Needed 50,000 times a year: a small pinion that turns on a fixed, hardened 2.0 mm pin in a servo and carries a brass wheel on its lower end. From the brass thrust face below it, the brass wheel lies at 0.1 to 1.2 mm and has a 3.5 mm bore; the pinion must turn with it. The driven wheel, 48 teeth of module 0.3 with a shift of -0.4, is 9.0 mm away at 1.6 to 2.9 mm. Another gear rides on the pinion's upper end at 3.3 mm. At stall it passes 0.04 N m, and it runs greased at up to 3,200 rpm. The shop can neither grind nor lap a bore this small.

It runs on a hard pin under load, so it is 16MnCr5, case-hardened. As the bore cannot be finished afterwards, it is reamed to 2.02 mm before hardening, and the play on the pin is accepted.

A 9.0 mm centre distance gives 12 teeth. The +0.4 shift answers the wheel's -0.4 and lifts the root to 3.09 mm, which leaves 0.53 mm of steel round the bore.

The teeth run the full 3.3 mm. Over the lower 1.2 mm they are turned down to 3.59 mm, and these stubs bite into the 3.5 mm brass bore. At stall they share 0.04 / 0.0018 = 22 N. The full teeth above form the shoulder that the wheel is pressed against. The spigot is 0.1 mm longer than the wheel is thick, so hard steel, not the wheel, runs on the thrust face. The driven wheel has 0.4 mm of spare tooth at each side.

The part in CadQuery (millimetres):

```python
"""Pinion 1."""

from math import acos, cos, pi, radians, sin, tan
import cadquery as cq

MODULE, TEETH = 0.3, 12
PRESSURE_ANGLE, SHIFT = 20, 0.4
BACKLASH = 0.015  # taken off each tooth's thickness
CENTRE_BORE = 2.02
GEAR_1_Z = 24.2
GEAR_3_Z = 27.5
WHEEL_1_Z, WHEEL_1_T = 24.3, 1.1
WHEEL_BORE, BITE, BREAK = 3.5, 0.09, 0.1

PITCH_D = MODULE * TEETH
TIP_D = PITCH_D + 2 * MODULE * (1 + SHIFT)
ROOT_D = PITCH_D - 2 * MODULE * (1.25 - SHIFT)


def polar(r, angle):
    return r * cos(angle), r * sin(angle)


def toothed():
    """The outline of an involute gear, with a tooth on +X."""
    pressure = radians(PRESSURE_ANGLE)
    base, root, tip = PITCH_D / 2 * cos(pressure), ROOT_D / 2, TIP_D / 2
    middle = (base + tip) / 2
    thickness = pi / 2 + 2 * SHIFT * tan(pressure) - BACKLASH / MODULE

    def half_angle(r):
        roll = acos(base / r)
        return thickness / TEETH + tan(pressure) - pressure - tan(roll) + roll

    foot = half_angle(base)
    pitch = 2 * pi / TEETH
    outline = cq.Workplane("XY").moveTo(*polar(root, -foot))
    for i in range(TEETH):
        turn = i * pitch
        outline = (
            outline.lineTo(*polar(base, turn - foot))
            .threePointArc(polar(middle, turn - half_angle(middle)), polar(tip, turn - half_angle(tip)))
            .threePointArc(polar(tip, turn), polar(tip, turn + half_angle(tip)))
            .threePointArc(polar(middle, turn + half_angle(middle)), polar(base, turn + foot))
            .lineTo(*polar(root, turn + foot))
            .threePointArc(polar(root, turn + pitch / 2), polar(root, turn + pitch - foot))
        )
    return outline.close()


def turned(*points):
    """A round piece, from half its section as (diameter, height) corners."""
    return (
        cq.Workplane("XZ")
        .polyline([(d / 2, z) for d, z in points])
        .close()
        .revolve(360, (0, 0), (0, 1))
    )


def pinion(face, spigot_l, bore_d):
    """A pinion whose teeth run on, turned down, as its spigot."""
    spigot_d, outside = WHEEL_BORE + BITE, TIP_D + 1
    return (
        toothed()
        .extrude(spigot_l + face)
        .cut(turned((spigot_d - 2 * BREAK, 0), (spigot_d, 2 * BREAK), (spigot_d, spigot_l), (outside, spigot_l), (outside, 0)))
        .faces(">Z")
        .workplane(origin=(0, 0, 0))
        .hole(bore_d)
        .faces("<Z")
        .edges(cq.selectors.NearestToPointSelector((0, 0, 0)))
        .chamfer(BREAK)
    )


PINION_1_SIZES = (GEAR_3_Z - WHEEL_1_Z - WHEEL_1_T, WHEEL_1_Z + WHEEL_1_T - GEAR_1_Z, CENTRE_BORE)

result = pinion(*PINION_1_SIZES)
```
